- Each of the three turning posts of an outdoor disconnector stands on one of these levers. A coupling bar joins the levers, so that the posts turn 90° together.
- Datum: the post's axis. An 18 mm spindle end comes up through the lever there and must be rigid with it.
- Two M10 bolts, 35 mm either side of the axis and in line with the arm, hold the post's feet, which stand within a 90 mm circle.
- Below lies a 6 mm flange, 64 mm across, cut away 12 mm round each bolt.
- The coupling bar's pin has a 10 mm spigot, 130 mm from the axis. At worst the bar pulls at 45° to the arm, 5 mm below the lever.
- Loads: if one outer pole freezes, the hand's full 75 N m passes through its lever. The line's pull tips the post with 53 N m.
- Outdoors for 25 years, with ice, down to -60 °C.
- Quantity: 4,500 a year.

Everything that the lever joins lies on one flat face, so it is laser cut from 3 mm S355 and needs no bending. It is zinc plated after its spindle, pin and flange are welded on.

The arm is 30 mm wide. A frozen pole loads the pin with 75 / 0.13 = 577 N across the arm and as much along it, 6.5 mm below its middle. It is weakest at the hub, 92 mm from the pin, where the bolt hole takes 9.2 mm out of a width of 30.4 mm. With the pull along the arm, that gives 577 x 92 / 449 + 577 x 6.5 / 31.7 + 577 / 63.5 = 246 MPa, and S355 yields at 355 MPa.

The hub is 80 mm across, to carry both feet of the post against the line's pull. The bolt holes are 11 mm and reach 40.5 mm from the axis, so they would break out of the hub. On one side the arm surrounds the hole; on the other a short tail runs out to 46 mm and leaves 5.5 mm of metal. 

How the 3 mm sheet bears the bolts' pull, where the flange is cut away, remains to be tested.

The model, in build123d:

```python
"""Lever."""

import math
from build123d import *

CLEAR = {5: 5.5, 6: 6.6, 8: 9, 10: 11, 12: 14}
WELD_PLAY = 0.2
CORNER_R, ROOT_R = 1, 3  # outer and inner corners of cut blanks
SPIGOT_D = 18
LEVER_R, LEVER_W, LEVER_T, LEVER_NOSE, LEVER_TAIL = 130, 30, 3, 12, 46
LEVER_HUB = 80  # carries both feet of the post against the line's pull
PIN_SPIGOT = 10
BASE_BOLTS = 70
FROM_LEFT = (Align.MIN, Align.CENTER)


def on_circle(sketch, diameter):
    """The corners of a sketch that lie on this circle about its origin."""
    return [v for v in sketch.vertices() if abs(math.hypot(v.X, v.Y) - diameter / 2) < 0.01 and abs(v.Y) > 1]


with BuildPart() as lever:
    with BuildSketch() as outline:
        with Locations((-LEVER_TAIL, 0)):
            Rectangle(LEVER_TAIL + LEVER_R + LEVER_NOSE, LEVER_W, align=FROM_LEFT)
        fillet(outline.vertices(), CORNER_R)
        Circle(LEVER_HUB / 2)
        fillet(on_circle(outline, LEVER_HUB), ROOT_R)
        Circle((SPIGOT_D + WELD_PLAY) / 2, mode=Mode.SUBTRACT)
        with GridLocations(BASE_BOLTS, 0, 2, 1):
            Circle(CLEAR[10] / 2, mode=Mode.SUBTRACT)
        with Locations((LEVER_R, 0)):
            Circle((PIN_SPIGOT + WELD_PLAY) / 2, mode=Mode.SUBTRACT)
    extrude(amount=LEVER_T)

result = lever.part
```
